This plug closes one end of an air muscle, lets the air in and anchors the muscle to a metal bracket. Lengths count from the face where the muscle begins.

- Muscle: rubber tube 11 mm outside, 9.4 mm bore, in a braid 0.6 mm thick. The braid passes under a ring of 1.2 mm wire, centred 2.3 mm from the face, and folds back over it.
- A ferrule, 18 mm long and 13.4 mm in bore once swaged, closes over all of it.
- Bracket: a flat seat 7 mm below the muscle's axis, with one M4 screw coming up through it, 10.5 mm behind the face.
- Air: an M5 push-in fitting with a gasket, pointing straight up, 5 mm behind the face.
- Pull up to 330 N, at 5 bar. The air is dry, but some trials are wet.
- Five a year are wanted.

Seat and gasket need two parallel flats, one 7 mm below the axis and one above. Hexagon bar of 14 mm across flats has them already, so the blank is sawn from it: 15 mm stays hexagonal, and only the stem is turned. Stainless 303 cuts cleanly and doesn't rust in wet trials.

In front of the face the stem has an 8.6 mm neck, which gives the wire ring and the braid under it room to lock. A collar stops the tube. Three round barbs, 10 mm across, then stretch its 9.4 mm bore, and the ferrule squeezes it onto them.

A 2.5 mm airway runs up the stem and meets the port from above. It stops short of the M4 hole, so that screw needs no seal. If the clamp ever slipped, the screw would see 330 / 8.8 = 38 MPa in shear.

The model, in build123d:

```python
"""Palm plug. The muscle's axis is z here: its face is at z = 0, and the stem goes down from it. In place the plug lies on its side, with +y up."""

import math
from build123d import *

PITCH = {2.5: 0.45, 3: 0.5, 4: 0.7, 5: 0.8, 6: 1.0}
DRILL_POINT = 140
MUSCLE_D = 11
TUBE_WALL = 0.8
BRAID_T = 0.6
RING_WIRE = 1.2
LAND_L = 1
FERRULE_BORE = MUSCLE_D + 4 * BRAID_T
NECK_D, NECK_L, CONE_END, COLLAR_END = MUSCLE_D - RING_WIRE - 2 * BRAID_T, 3.2, 4.6, 5.2
BARBS, BARB_L, BARB_H, STEM_LEAD = 3, 3.4, 0.3, 0.2  # every barb is round, and squeezes the wall that it has stretched by 30% or more
STEM_END = COLLAR_END + BARBS * BARB_L
PORT_AT = 5
PORT_TAP = 5.5
HEX_AF, BLOCK_L, BLOCK_SCREW_AT, BLOCK_TAP, BLOCK_DRILL, BLOCK_PORT_DRILL, BLOCK_AIRWAY = 14, 15, 10.5, 7.5, 9.5, 8, (2.5, 21)


def outline(points):
    """Half a section through the z axis, from (radius, z) corners."""
    with BuildSketch(Plane.XZ) as sketch:
        Polygon(*points, align=None)
    return sketch.sketch


def blind_hole(d, depth, thread=None, thread_depth=0):
    """Section of a drilled hole that goes down from z = 0, with its point and its thread."""
    point = d / 2 / math.tan(math.radians(DRILL_POINT / 2))
    mouth = [(thread / 2, 0), (thread / 2, -thread_depth), (d / 2, -thread_depth)] if thread else [(d / 2, 0)]
    return outline([(0, 0), *mouth, (d / 2, -depth), (0, -depth - point)])


def drill(places, section):
    """Cuts that hole at each place, from the piece that is being built."""
    for place in places:
        revolve(place * section, Axis(place), mode=Mode.SUBTRACT)


def tapped(size, thread_depth, depth):
    return blind_hole(size - PITCH[size], depth, size, thread_depth)


FACING_DOWN = Rot(180, 0, 0)
BLOCK_PORT, BLOCK_SCREW = Pos(0, HEX_AF / 2, PORT_AT) * Rot(-90, 0, 0), Pos(0, -HEX_AF / 2, BLOCK_SCREW_AT) * Rot(90, 0, 0)


def barbs(tube_d, start, count, pitch):
    """From the collar that a tube stops on to the stem's end, which is smaller than the tube's bore."""
    bore, points = tube_d / 2 - TUBE_WALL, [(tube_d / 2, -start)]
    for k in range(count):
        points += [(bore, -start - k * pitch), (bore + BARB_H, -start - k * pitch - 1)]
    return points + [(bore - STEM_LEAD, -start - count * pitch), (0, -start - count * pitch)]


def stem_profile():
    """From the plug's face down: the neck for the locking ring, the collar, and the barbs."""
    return [(FERRULE_BORE / 2, 0), (FERRULE_BORE / 2, -LAND_L), (NECK_D / 2, -LAND_L), (NECK_D / 2, -NECK_L), (MUSCLE_D / 2, -CONE_END),
            *barbs(MUSCLE_D, COLLAR_END, BARBS, BARB_L)]


with BuildPart() as plug:
    with BuildSketch():
        RegularPolygon(HEX_AF / 2, 6, major_radius=False)
    extrude(amount=BLOCK_L)
    revolve(outline([(0, 0), *stem_profile()]), Axis.Z)
    drill([BLOCK_PORT], tapped(5, PORT_TAP, BLOCK_PORT_DRILL))
    drill([BLOCK_SCREW], tapped(4, BLOCK_TAP, BLOCK_DRILL))
    drill([Pos(0, 0, -STEM_END) * FACING_DOWN], blind_hole(*BLOCK_AIRWAY))

result = plug.part
```
